I need the pivot for the tandem load wheels in each leg of a pallet stacker. Two fixed cheeks, each 15 mm thick, stand with their inner faces 80 mm apart. Between them sit two rocker plates, 8 mm thick, with their inner faces 63 mm apart. All four have reamed 16.03 mm holes in line. The rockers swing 5.6° either way as the wheels follow the floor, and one pivot carries up to 8.5 kN.

When the forks are down, their side walls stand either side of the leg, 140 mm apart face to face, and nothing may touch them. The floor can be dusty or damp. A dealer's fitter must be able to get the pivot out with hand tools to change wheels. Two per truck, 400 a year.

The pin works in double shear. Each side passes 4.25 kN from the middle of a rocker to the middle of a cheek, 12 mm away: 51 N·m, or about 127 MPa in a 16 mm pin. Hardened ground bar takes that easily, resists wear from the rocking, and comes to size, so the lathe only faces, chamfers and grooves it.

For removal by hand I use a clip at each end instead of a head or a thread. The grooves are 12 mm in diameter and 1.5 mm wide. Their inner edges are 111 mm apart, which leaves 1 mm of play over the 110 mm across the cheeks. Beyond each groove 3 mm of bar backs the clip. That makes the pin 120 mm long and leaves 10 mm to the fork wall at each end. The 1 mm end chamfers help it find four holes in a row.

CAD program (FreeCAD, mm):

```python
"""Bogie pin."""

import FreeCAD as App
import Part
from FreeCAD import Vector

LEG_W = 80
WHEEL_CHEEK_T = 15
Z = Vector(0, 0, 1)


def turned(profile):
    """Revolves corners (diameter, height) about the Z axis."""
    points = [Vector(d / 2, 0, h) for d, h in profile]
    section = Part.Face(Part.makePolygon(points + points[:1]))
    return section.revolve(Vector(0, 0, 0), Z, 360)


def pin_profile(d, grip, groove, width):
    """A pin of ground bar with a ring groove beyond each end of its grip."""
    end = grip / 2 + width + 3
    half = [(d, grip / 2), (groove, grip / 2), (groove, grip / 2 + width), (d, grip / 2 + width), (d, end - 1), (d - 2, end), (0, end)]
    return [(p[0], -p[1]) for p in half[::-1]] + half


BOGIE_GRIP = LEG_W + 2 * WHEEL_CHEEK_T + 1
BOGIE_PIN = pin_profile(16, BOGIE_GRIP, 12, 1.5)

result = turned(BOGIE_PIN)
Part.show(result)
```
